The lid of a reactor coil keeps dropped nuts out of two air passages but must let their air escape. Datum: limb centre and winding top. The winding is 73 x 170 mm with 16.5 mm corners. Its passages, 57 x 20 mm, are centred 67 mm in front and 62 mm behind, with 1,700 mm² free in all. Two sticks with 3 mm webs hold each open, 15 mm left and right of the datum and flush with the winding top. Air may leave at the left and rear.

The limb, 37 x 75 mm, passes through, but only enters once the lid is on. A wedge 20 mm wide and 3.5 mm thick is later driven down along its front.

A terminal bar, 36 mm wide, is already in place. It rises 39 to 44 mm behind the datum, bends back by 49 mm, and rests on the lid at a height of 10 mm. A fitter may lean on it with 200 N, 143 mm behind the datum. The lid can only slide in from the right.

Blocks of 18 x 30 mm, 29 mm left or right of the datum, press on the lid with up to 1,500 N. Glass tape will bind its edge. About 125 °C; 3,000 a year.

At 125 °C and with this many openings and ribs, I mould it in PPS-GF40. The roof is 2 mm thick and stands 8 mm above the winding on a rim and ribs, which have 0.5° of draft.

Air leaves through two 50 mm gaps in the left rim and one of 64 mm at the rear, about 1,290 mm² in all between the ribs. The 41 x 83 mm eye adds a slit round the limb, 4 mm wide at the front, so the wedge passes.

An 11 mm notch, open to the left, lets the lid slide past the bar. It ends 0.5 mm behind the bend. Left of the bar it stays open over solid winding, but an M6 nut falls through it, or an M8 on edge, and with nothing in its way would slide 2.5 mm back into the rear passage. So three pegs stand under the notch's rear edge, 1.5 mm wide, 2 mm deep and 8 mm high, at 20.5, 26 and 31.5 mm left of the datum. Their gaps of about 4 mm stop these nuts and let air by.

Under each block stand two ribs 1.5 mm thick, and the rim helps. Their feet total about 137 mm², so 1,500 N gives 11 MPa. Two more ribs carry the terminal bar, and stand on the sticks where they cross the rear passage. The fitter's 200 N, levered over the lid's rear edge at 85 mm, presses there with 200 x 101.5 / 43.5 = 467 N. On the last 13 mm of both ribs, about 35 mm², that is 13 MPa.

The part in CadQuery (millimetres):

```python
"""Coil cover. The coil's closed top: it stands on the winding by rim and ribs, between which the duct air leaves."""

import cadquery as cq

STACK = 70
PULL_T = 2
FRAME_Y = STACK / 2 + PULL_T
WRAP_T = 0.5
WRAP_Y = FRAME_Y + WRAP_T
FORMER_T = 1.5
COIL_W, COIL_D, COIL_H, COIL_R = 76, 173, 160, 18
TURNS, FOILS, FOIL_W, FOIL_T, PAPER_T = 8, 2, 140, 0.9, 0.2
BUILD = TURNS * (FOILS * FOIL_T + PAPER_T)
MARGIN = 5  # aramid edge strips, as thick as the foils and wound in beside them, make both ends solid
WINDING_H = FOIL_W + 2 * MARGIN
BAND_T = 1.5  # outer wrap of glass banding tape
UNDER_WRAP = (COIL_W - 2 * BAND_T, COIL_D - 2 * BAND_T, COIL_R - BAND_T)
COVER_EYE_W, COVER_EYE_D, COVER_EYE_R = 41, 83, 0.5
COVER_H, COVER_T, COVER_PLAY = COIL_H - WINDING_H, 2, 0.5
RIB_T, RIB_X, RIB_PITCH, DRAFT = 1.5, 26, 6, 0.5
VENT_H, REAR_VENT_W, SIDE_VENT_W, SIDE_VENT_Y = COVER_H - COVER_T, 64, 50, 43
PRESSURE_D = 30
BAR_W, BAR_T = 36, 5  # the thinnest stock bar that carries the current, at 2.9 A/mm2
START_Y = WRAP_Y + FORMER_T
NOTCH_Y = START_Y + 2 * BAR_T + COVER_PLAY  # the cover clears the start bar's bend
STICK_X = 15
PEG_D, PEG_PITCH = 2, 5.5  # the pegs stand on solid winding, just short of the rear duct


def rounded(width, depth, radius):
    return cq.Sketch().rect(width, depth).vertices().fillet(radius).reset()


def vents():
    """Plan of the air outlets under the cover; with the slit round the limb they are as large as the ducts."""
    return (
        cq.Sketch()
        .push([(0, COIL_D / 2)])
        .rect(REAR_VENT_W, COIL_D)
        .reset()
        .push([(-COIL_W / 2, -SIDE_VENT_Y), (-COIL_W / 2, SIDE_VENT_Y)])
        .rect(BUILD, SIDE_VENT_W)
        .reset()
    )


under = cq.Workplane("XY", origin=(0, 0, VENT_H))

plate = under.placeSketch(rounded(*UNDER_WRAP)).extrude(COVER_T)
eye = under.placeSketch(rounded(COVER_EYE_W, COVER_EYE_D, COVER_EYE_R)).extrude(COVER_T)
notch_d = 2 * (BAR_T + COVER_PLAY)
notch = (  # it slides sideways under the start bar
    under.center(BAR_W / 2 + COVER_PLAY - COIL_W / 2, NOTCH_Y - notch_d / 2)
    .rect(COIL_W, notch_d)
    .extrude(COVER_T)
)

width, depth, radius = UNDER_WRAP
rim_plan = (
    rounded(*UNDER_WRAP)
    .face(rounded(width - 2 * COVER_T, depth - 2 * COVER_T, radius - COVER_T), mode="s")
    .face(vents(), mode="s")
)
rim = under.placeSketch(rim_plan).extrude(-VENT_H, taper=DRAFT)

ribs = (  # under the pressure blocks
    under.pushPoints([(x + dx, 0) for x in (-RIB_X, RIB_X) for dx in (-RIB_PITCH / 2, RIB_PITCH / 2)])
    .rect(RIB_T, PRESSURE_D)
    .extrude(-VENT_H, taper=DRAFT)
)
stick_d = COIL_D / 2 - BAND_T - NOTCH_Y
sticks = (  # under the start bar
    under.pushPoints([(-STICK_X, NOTCH_Y + stick_d / 2), (STICK_X, NOTCH_Y + stick_d / 2)])
    .rect(RIB_T, stick_d)
    .extrude(-VENT_H, taper=DRAFT)
)

pegs = (  # they keep nuts that fall through the notch out of the rear duct
    under.pushPoints([(-STICK_X - k * PEG_PITCH, NOTCH_Y + PEG_D / 2) for k in (1, 2, 3)])
    .rect(RIB_T, PEG_D)
    .extrude(-VENT_H, taper=DRAFT)
)

result = plate.cut(eye).cut(notch).union(rim).union(ribs).union(sticks).union(pegs)
```
